We need something to keep each motor in its cup on a small quadcopter, through 1 m falls and against 0.18 N of rotor pull. The returns desk must be able to take it off and refit it by hand.

Heights are from the cup's foot, on the motor's axis. The cup is 9.1 mm across and ends at 15.2. On its +y and -y sides it has a lug 2.2 mm wide and 0.5 proud, with a flat underside at 11.95 and a ramp up to 14.65. Frame arms leave 3 mm free on each side of the y axis. The motor can is 7.0 mm across, weighs 2.6 g with its rotor, and ends at 17.0. A spinning neck of 2.3 mm comes down to 17.5, under a 4 mm hub that starts at 18.7. The hub carries a 36 mm propeller, which is pressed on after this part and pulled off before it. The can gets warm. Make 800,000 a year.

Removal by hand and 800,000 pieces a year point to a snap-on moulding. PP suits it, since the catches must bend more than once.

A ring with a 7.1 mm bore slips over the can and is centred by it. Its 0.8 mm lip bears on the can's top and ends at 17.8, which leaves 0.9 mm under the hub. The 5.6 mm hole in the lip clears the spinning neck and leaves most of the can's end open to the air.

Two loops, 5 mm wide and 0.8 mm thick, reach down over the lugs. Each must spring out 0.42 mm over the 5.2 mm between the ring and its bar. Its two legs follow the cup's curve, so their outermost fibre lies 0.75 mm from the neutral axis: 3 x 0.75 x 0.42 / 5.2² = 3.5 % strain. PP takes about 6 % once and 3.6 % time after time, so the loops can be taken off and refitted. Lugs at 11.95 would leave the loops only 3.6 mm to bend over, and strain them by over 7 %. The cup's designer is therefore asked to set both lugs 1.6 mm lower, with their underside at 10.35 and the ramp up to 13.05, and the loops are drawn to suit. Cap and cup must change together: under lugs left at 11.95 the cap could rise 1.85 mm, round the hub and into the spinning blades. The loop's bar stops 0.25 mm below the lug, so it clicks in even when can and cup vary.

The windows in the loops widen upward by 3 degrees. Fingers of the mould can form them from above, without a slide.

CAD program (OpenSCAD, mm):

```openscad
// Motor cap. Its lip bears on the can and its skirt is centred by it; its origin is that of the cup.

$fn = 96;

RIB_DRAFT = 0.5;
PLAY = 0.1;
LEAD_IN = 0.3;
SHUT_DRAFT = 3;
CAN_D = 7;
CAN_LONG = 16;
CUP_D = 9.1;
CUP_HIGH = 15.2;
CUP_FLOOR = 1;
CAN_TOP = CUP_FLOOR + CAN_LONG;
CAP_TOP = 0.8;
CAP_HOLE = 5.6;
CAP_R = 0.6;
LOOP_WIDE = 5;
LOOP_THICK = 0.75;
LOOP_WINDOW = 2.5;
LOOP_BAR = 0.9;
LOOP_Z = 16.6;
CATCH_Z = 10.1;  // the top of a loop's bar, 0.25 under the cup's lug; so low that the legs are long enough to bend time after time

r = CUP_D / 2;
rim = CUP_HIGH + PLAY;
foot = CATCH_Z - LOOP_BAR;
inner = r + PLAY / 2;
outer = r + PLAY + LOOP_THICK;
top = CAN_TOP + CAP_TOP;

// A drafted rib about z, that hangs from root and whose tip has the given plan.
module rib(wide, long, root, tip, draft = RIB_DRAFT) {
    grow = (root - tip) * tan(draft);
    translate([0, 0, tip])
        linear_extrude(root - tip, scale = [1 + 2 * grow / wide, 1 + 2 * grow / long])
            square([wide, long], center = true);
}

// The air in the cap's two loops: it opens upward on all four sides by the shut-off's lean, and runs out along the skirt.
module cap_windows() {
    air_top = top + 1;
    lean = (air_top - CATCH_Z) * tan(SHUT_DRAFT);
    near = r + PLAY - 0.03;
    far = r + PLAY + LOOP_THICK + 0.05;
    intersection() {
        rotate_extrude()
            polygon([
                [near, CATCH_Z],
                [far, CATCH_Z],
                [far + lean, air_top],
                [near - lean, air_top]
            ]);
        rib(LOOP_WINDOW, 2 * CUP_D, air_top, CATCH_Z, SHUT_DRAFT);
    }
}

module loops() {
    intersection() {
        rotate_extrude()
            polygon([
                [inner + LEAD_IN, foot],
                [outer, foot],
                [outer + 0.05, rim],
                [outer, LOOP_Z - 0.6],
                [r - 0.3, LOOP_Z + 0.2],
                [r - 0.3, rim],
                [inner, rim],
                [inner + 0.04, foot + LEAD_IN]
            ]);
        rib(LOOP_WIDE, 2 * CUP_D, LOOP_Z + 1, foot);
    }
}

module skirt() {
    bore = (CAN_D + PLAY) / 2;
    // the rounded edge runs from the leaning side to the flat top
    lean = atan(0.05 / (top - rim));
    round_x = r - 0.05 + CAP_R * tan(lean) - CAP_R / cos(lean);
    steps = 24;
    rotate_extrude()
        polygon(concat(
            [[bore + LEAD_IN, rim], [r, rim]],
            [for (i = [0 : steps])
                let (a = lean + (90 - lean) * i / steps)
                [round_x + CAP_R * cos(a), top - CAP_R + CAP_R * sin(a)]],
            [
                [CAP_HOLE / 2 + LEAD_IN, top],
                [CAP_HOLE / 2, top - LEAD_IN],
                [CAP_HOLE / 2, CAN_TOP],
                [bore, CAN_TOP],
                [bore + 0.02, rim + LEAD_IN]
            ]
        ));
}

difference() {
    union() {
        skirt();
        loops();
    }
    cap_windows();
}
```
